The pedestal of a welding robot is a 240 mm square steel tube with an 8 mm wall, upright between two plates whose inner faces are 510 mm apart. The floor plate is 480 mm square and the top plate 346 mm square, both centred on the tube. Design the stiffener that stands on the middle of each tube face and ties the tube to both plates.

From the tube's face, the floor plate reaches out 120 mm and the top plate 53 mm. Leave at least 10 mm of each plate free beyond the stiffener. The robot tips the pedestal with up to 1,020 Nm, in any direction. It stands indoors, in spatter and dust, and people brush past it. We need 3,200 a year.

The stiffener is a flat plate on edge, laser-cut from 10 mm S235, which welds well to the tube and the plates. It fills the full 510 mm, so it supports the top plate's overhang as well as the foot.

At the floor it reaches out 105 mm, which leaves 15 mm of plate for the seam. At the top it reaches 40 mm and leaves 13 mm. A slope between 20 and 180 mm height joins the two widths, so the material lies where the tube meets the floor.

The narrow upper part is the weakest section. If two opposite ribs took the whole moment there, each would carry 1,020 Nm / 0.28 m = 3.6 kN on 40 × 10 mm, or 9 MPa. The plate's thickness is therefore no question of strength.

The outline is chamfered by 0.3 mm on both faces, because hands and legs meet it.

CAD program (build123d, mm):

```python
"""Post rib, drawn lying flat: x runs out from the tube's face, y up from the top of the floor plate."""

from build123d import *

PEDESTAL_H = 550
EDGE_BREAK = 0.3  # on cut edges that a hand meets
PLATE_T = 20
RIB_T, RIB_TOP, RIB_FOOT = 10, 40, 105
POST_H = PEDESTAL_H - 2 * PLATE_T


def rim(plate):
    """The outline of a flat piece, on both of its faces."""
    return ShapeList(edge for face in plate.faces().filter_by(Axis.Z) for edge in face.outer_wire().edges())


def post_rib_blank():
    with BuildSketch() as blank:
        Polygon((0, 0), (RIB_FOOT, 0), (RIB_FOOT, 20), (RIB_TOP, 180), (RIB_TOP, POST_H), (0, POST_H), align=None)
    return blank.sketch


with BuildPart() as rib:
    extrude(post_rib_blank(), RIB_T)
    chamfer(rim(rib), EDGE_BREAK)

result = rib.part
```
